All the cables of a robot arm enter through the rear of its base. We need the panel there, 400 a year. The base has a flat recess 151 mm high and 141 mm wide with 10 mm corners. Inside it is an opening of 126 × 116 mm, also with 10 mm corners, and round that six M4 threads, 64 mm to each side of the centre, at mid-height and 63 mm above and below.

The panel carries two angled M25 sockets with 30 mm flanges, whose plugs hang downward, one M16 socket, two M12 air unions and an M4 earth screw. Behind it sits a battery board, 70 mm high and 108 mm wide, on four standoffs at 62 × 100 mm. For service the panel is drawn straight out with everything attached.

Nothing here needs a bend: a flat blank of 1.9 mm DC01, laser cut, 150 × 140 mm with 10 mm corners, drops into the recess with 0.5 mm round it. Six 4.5 mm holes match the threads.

The layout follows from drawing it out in one piece. Whatever stands behind the panel must pass the 126 × 116 mm opening, nuts included. I put the connectors in the upper half and the board in the lower, its centre 25 mm below the middle, so that its top edge stays under the connectors' nuts.

The two large sockets sit side by side, 38 mm up and 38 mm apart, which leaves 8 mm between their flanges. Their plugs then hang in front of the lower half, which is free outside. The small socket and the unions take the other side, and the earth screw stands below the large pair.

The model, in CadQuery:

```python
"""Base panel."""

import cadquery as cq

SHEET = 1.9
THREAD = {3: (0.5, 2.5, 3.4), 4: (0.7, 3.3, 4.5), 5: (0.8, 4.2, 5.5), 6: (1, 5, 6.6), 8: (1.25, 6.8, 9)}


def both_sides(*points):
    return tuple((x, side * y) for x, y in points for side in (-1, 1))


def clear(d):
    return THREAD[d][2]


PANEL_W = 140
PANEL_H = 150
PANEL_R = 10
PANEL_SCREWS = both_sides(*((z, PANEL_W / 2 - 6) for z in (-PANEL_H / 2 + 12, 0, PANEL_H / 2 - 12)))  # (height, y) about its middle
STANDOFF_D = 4.2
BOARD_MARGIN = 4
BATTERY_BOARD = (70, 108)
BATTERY_BOARD_Z = -25
POWER_AT, SIGNAL_AT, USER_AT, UNIONS_AT, EARTH_AT = (38, 0), (38, 38), (48, -40), ((22, -30), (22, -48)), (16, 19)  # on the base panel
POWER_SOCKET = (25, 30, 24, 30, 18)
USER_SOCKET = (16, 20, 15, 19, 14)
UNION = (12, 15, 13, 14, 16)
PANEL_PLAY = 0.3


def board_holes(size, middle=0):
    return both_sides(*((middle + side * (size[0] / 2 - BOARD_MARGIN), size[1] / 2 - BOARD_MARGIN) for side in (-1, 1)))


BASE_PANEL_HOLES = (
    ((POWER_AT, SIGNAL_AT), POWER_SOCKET[0] + PANEL_PLAY),
    ((USER_AT,), USER_SOCKET[0] + PANEL_PLAY),
    (UNIONS_AT, UNION[0] + PANEL_PLAY),
    ((EARTH_AT, *PANEL_SCREWS), clear(4)),
    (board_holes(BATTERY_BOARD, BATTERY_BOARD_Z), STANDOFF_D),
)


def base_panel_blank():
    blank = cq.Sketch().rect(PANEL_H, PANEL_W).vertices().fillet(PANEL_R).reset()
    for points, d in BASE_PANEL_HOLES:
        blank = blank.push(points).circle(d / 2, mode="s").reset()
    return blank


result = cq.Workplane("XY").placeSketch(base_panel_blank()).extrude(SHEET)
```
